Oil pipes ride on top of a robot's forearm. This part is the base on which their bracket is built.

Datum: the rear of the two forearm bosses that carry this part, at its flat top.
- The bosses are 42 mm across at the top, with M10 threads, at 0 and 168 mm forward. Their tops are level, and the forearm lies lower between them. A third boss, 336 mm forward, stays unused.
- A 12 mm cross plate, shaped over the forearm, butts against this part's front end 276 mm forward, on a width of 72 mm.
- An 8 mm upright plate stands on top, 22 to 30 mm left of the centre line, from 46 mm forward to the front end.
- Pipes, fittings and hoses load it with 400 N, 200 mm ahead of the boss at 168 mm, in any direction.
- Oil mist. 300 a year.

A flat bar over both bosses is the simplest base: two screws hold it, and the bracket's plates can be welded to its top and front end before it goes on the arm. I laser-cut it from 12 mm S235 and paint the whole bracket after welding.

It is 300 mm long, from 24 mm behind the rear boss to the cross plate. The 72 mm width matches that plate and leaves room beside the upright for the screw heads.

The weakest section is at the front screw, where a 12 mm hole leaves 60 mm. The load gives 400 N x 200 mm / (60 x 12²/6 mm³) = 56 MPa, about a quarter of the steel's yield. The 12 mm holes give M10 screws 1 mm of play all round, to take up the distortion of welding.

CAD program (CadQuery, mm):

```python
"""Forearm rail, drawn from the robot's elbow axis: the brief's datum lies at x = -424, y = 0, z = 310. Forward is -X, left is -Y."""

import cadquery as cq

ELBOW_OFFSET = 225
FOREARM = 1280
BOSS_TOP = 85
BOSS_TAPS = ((856, 0), (688, 0), (520, 0))  # the forearm's three M10 bosses, x from the wrist centre; the first two take the rail's screws
PLATE_T = 12
RAIL_X, RAIL_W, RAIL_Z = (-700, -400), 72, ELBOW_OFFSET + BOSS_TOP

RAIL_SCREWS = [(x - FOREARM, y) for x, y in BOSS_TAPS[:2]]

rail = (
    cq.Workplane("XY", origin=(sum(RAIL_X) / 2, 0, RAIL_Z))
    .box(RAIL_X[1] - RAIL_X[0], RAIL_W, PLATE_T, centered=(True, True, False))
    .edges("|Z")
    .fillet(2)
    .faces(">Z")
    .workplane(origin=(0, 0, 0))
    .pushPoints(RAIL_SCREWS)
    .hole(12)
)

result = rail
```
